For the waist drive of a robot arm I need the motor's gear. Heights are from the motor's face. The shaft is 16 mm, 32 long, with a 5 mm key and an M6 thread in its end. A collar on it ends at 8 mm and can carry the gear's weight and thrust.

The mating gear has 77 teeth, module 1.5, 20° pressure angle, and lies from 26 to 38 mm. Its teeth are thinned by 0.08 mm. Centre distance is 75 mm. The room round the shaft is 44 mm in diameter, and the housing closes it over the shaft at 42 mm, with a reducer beside that at 43 mm. The motor gives 14 N m at its peak and turns at up to 4,250 rpm, reversing all day, in grease. Play costs us accuracy, so keep it small. 1,000 a year.

Centre distance and module fix the teeth: 2 × 75 / 1.5 = 100 in all, so 23 here. At the peak the tooth force is 14 N m / 17.25 mm = 810 N. On 12 mm of face that gives roughly 120 MPa at the root, which is mild. Wear from constant reversing decides the steel: 16MnCr5, hobbed and case hardened, with the bore ground afterwards.

The toothed part is 14 mm wide, 1 mm past the mating gear at each end. Below it a 28 mm hub reaches down to the collar. It is thinner than the 30.75 mm root circle, so the hob runs out freely.

The 16 mm bore ends 0.3 mm above the shaft, where a 22 mm recess takes a washer and an M6 screw. The washer therefore pulls on the gear and not on the shaft end. The teeth are thinned by 0.08 mm for running play. With the same on the mating gear, the play is 0.16 mm at the pitch circle.

The model, in build123d:

```python
"""Pinion, about z; the motor's face is at z = 160 and its shaft points up."""

from dataclasses import dataclass
from math import acos, cos, degrees, pi, radians, sin, tan
from build123d import *

UP = (0, 0, 1)
KEYS = {3: (1.2, 1.4), 4: (1.5, 1.8), 5: (2, 2.3)}  # DIN 6885, by width: height above the shaft, depth in the hub


def polar(r, angle):
    return r * cos(radians(angle)), r * sin(radians(angle))


def ring(pcd, count, start=0):
    return [polar(pcd / 2, start + 360 * k / count) for k in range(count)]


def turned(profile, mode=Mode.ADD):
    """Revolves a half section (diameter, z) about z, in the part being built."""
    with BuildSketch(Plane.XZ) as section:
        with BuildLine():
            Polyline(*[(d / 2, z) for d, z in profile], close=True)
        make_face()
    revolve(section.sketch, Axis.Z, mode=mode)


def machine(*features):
    """Cuts holes, bores and flats out of the part being built."""
    for feature in features:
        add(feature.tools(), mode=Mode.SUBTRACT)


@dataclass(frozen=True)
class Motor:
    """AC servo motor with brake and absolute encoder; in its own frame its face is z = 0 and its shaft points up."""
    watts: int
    square: float
    flange: float
    pilot: float
    spigot: float  # height of the pilot
    pcd: float
    screw: int
    shaft: float
    shaft_length: float
    key: float
    stator: float
    brake: tuple
    encoder: tuple
    grams: int

    @property
    def bolts(self):
        return ring(self.pcd, 4, 45)

    @property
    def length(self):
        return self.stator + self.brake[1] + self.encoder[1]

    @property
    def wet(self):
        """It closes a grease room: its pilot carries an O-ring, and its shaft a collar and an end screw for a gear."""
        return self.watts >= 750

    @property
    def o_ring(self):
        return self.pilot - 2 * O_RING_CORD

    @property
    def posts(self):
        """Tapped holes round the brake, in the end shield of a wet motor."""
        return ring(self.brake[0] + 10, 3, 90)


MOTOR_1500 = Motor(1500, 100, 10, 95, 7, 115, 8, 16, 32, 5, 72, (76, 32), (56, 26), 5900)
SHAFT_COLLAR = 8
O_RING_CORD = 2
MODULE, PINION_TEETH, GEAR_TEETH, BACKLASH = 1.5, 23, 77, 0.08
J1_MOTOR_AT = (-MODULE * (PINION_TEETH + GEAR_TEETH) / 2, 0, 160)


def lathe_part(outside, inside=(), *features):
    """Both lists run from the bottom to the top as (diameter, z)."""
    with BuildPart() as part:
        turned([*outside, *(reversed(inside) if inside else [(0, outside[-1][1]), (0, outside[0][1])])])
        machine(*features)
    return part.part


def steps(*sections, ends=0.5):
    """(diameter, from, to) one above the other, with a chamfer at both ends; ends < 0 for a bore. A gap between two is a cone, and (diameter, z) is its edge."""
    points = [(d, z) for d, *heights in sections for z in heights]
    (d0, z0), (d1, z1), c = points[0], points[-1], abs(ends)
    return [(d0 - 2 * ends, z0), (d0, z0 + c), *points[1:-1], (d1, z1 - c), (d1 - 2 * ends, z1)]


def tooth_gaps(teeth):
    """The gaps of an involute spur gear of 20 degrees, with a tooth on +x. The flanks are hobbed and hardened, and not honed afterwards"""
    pitch_r, involute = MODULE * teeth / 2, lambda a: tan(a) - a
    base_r, root_r, tip_r = pitch_r * cos(radians(20)), pitch_r - 1.25 * MODULE, pitch_r + MODULE + 0.3
    half = lambda r: degrees(pi / (2 * teeth) + BACKLASH / (2 * pitch_r) - involute(radians(20)) + involute(acos(min(base_r / r, 1))))
    low = max(root_r, base_r)
    with BuildSketch() as gap:
        with BuildLine():
            for side in (1, -1):
                ThreePointArc(*[polar(r, side * half(r)) for r in (low, pitch_r, tip_r)])
                if low > root_r:
                    Line(polar(root_r, side * half(low)), polar(low, side * half(low)))
            for r in (root_r, tip_r):
                Line(polar(r, half(r)), polar(r, -half(r)))
        make_face()
    return [Rot(0, 0, 360 * (k + 0.5) / teeth) * gap.sketch.face() for k in range(teeth)]


GEAR_FROM = 186
PINION_FROM = J1_MOTOR_AT[2] + SHAFT_COLLAR
PINION_TO = 199
PINION_SEAT = J1_MOTOR_AT[2] + MOTOR_1500.shaft_length + 0.3
PINION = (steps((28, PINION_FROM, GEAR_FROM - 1), (MODULE * (PINION_TEETH + 2), GEAR_FROM - 1, PINION_TO), ends=0.3),
          steps((MOTOR_1500.shaft, PINION_FROM, PINION_SEAT), (22, PINION_SEAT, PINION_TO), ends=-0.3))


def keyway(bore, key, z0, z1):
    with Locations((0, 0, z0)):
        Box(bore / 2 + KEYS[key][1], key, z1 - z0, align=(Align.MIN, Align.CENTER, Align.MIN), mode=Mode.SUBTRACT)


with BuildPart() as pinion:
    add(lathe_part(*PINION))
    extrude([Pos(0, 0, GEAR_FROM - 1) * gap for gap in tooth_gaps(PINION_TEETH)], amount=PINION_TO - GEAR_FROM + 1, dir=UP, mode=Mode.SUBTRACT)
    keyway(MOTOR_1500.shaft, MOTOR_1500.key, PINION_FROM, PINION_TO)

result = pinion.part
```
